An alternator's round steel frame, 656 mm in outside diameter, stands on two feet, and each foot needs two uprights that pass the load from its steel sole into the frame. Measured from the frame's axis, the sole's upper face lies 335 mm down, and the sole reaches from 225 to 375 mm sideways, with its rubber mount centred at 300 mm. Each mount bears 965 kg, so each upright carries about 4.7 kN; with both sides of the machine the need is 1,200 a year.

The mount's centre lies below the frame's flank, so a flat plate can carry the load almost straight up. I laser cut it from 12 mm mild steel and weld it to the sole and the frame. Compression at its foot is only 4,700 / (12 × 134) = 3 MPa.

The foot is 134 mm long, which leaves 8 mm of the sole free at each end for the weld. The inner side is an arc of 328 mm radius that fits the frame. It runs for about 195 mm, from 231 to 60 mm below the axis. The mount's centre line meets the frame within this arc, so the weld is loaded along most of its length and hardly pried open.

The outer edge rises 30 mm and then leans inward, until the plate is only about 15 mm wide at its top. Little load is left to pass over there. A flat plate can be turned over, so the same piece serves both sides.

CAD program (FreeCAD, mm):

```python
"""Foot rib."""

import FreeCAD as App
import Part
from FreeCAD import Vector

CRANK_Z = 1100
CROSS_TOP = 685
MOUNT_Y = 300
MOUNT_H = 60
MOUNT_TOP = CROSS_TOP + MOUNT_H
FRAME_D = 656
FOOT_W = 150
FOOT_T = 20
FOOT_RIB_T = 12
FOOT_DROP = CRANK_Z - MOUNT_TOP


def prism(start, end, points):
    """Extrudes a polygon of (y, z) points along X."""
    corners = [Vector(start, y, z) for y, z in points]
    face = Part.Face(Part.makePolygon(corners + corners[:1]))
    return face.extrude(Vector(end - start, 0, 0))


low, inner, outer = FOOT_T - FOOT_DROP, MOUNT_Y - FOOT_W / 2 + 8, MOUNT_Y + FOOT_W / 2 - 8
rib = prism(-FOOT_RIB_T / 2, FOOT_RIB_T / 2, [(inner, low), (outer, low), (outer, low + 30), (FRAME_D / 2 + 10, -60), (inner, -60)])
rib = rib.cut(Part.makeCylinder(FRAME_D / 2, 2 * FOOT_RIB_T, Vector(-FOOT_RIB_T, 0, 0), Vector(1, 0, 0)))

result = rib
Part.show(result)
```
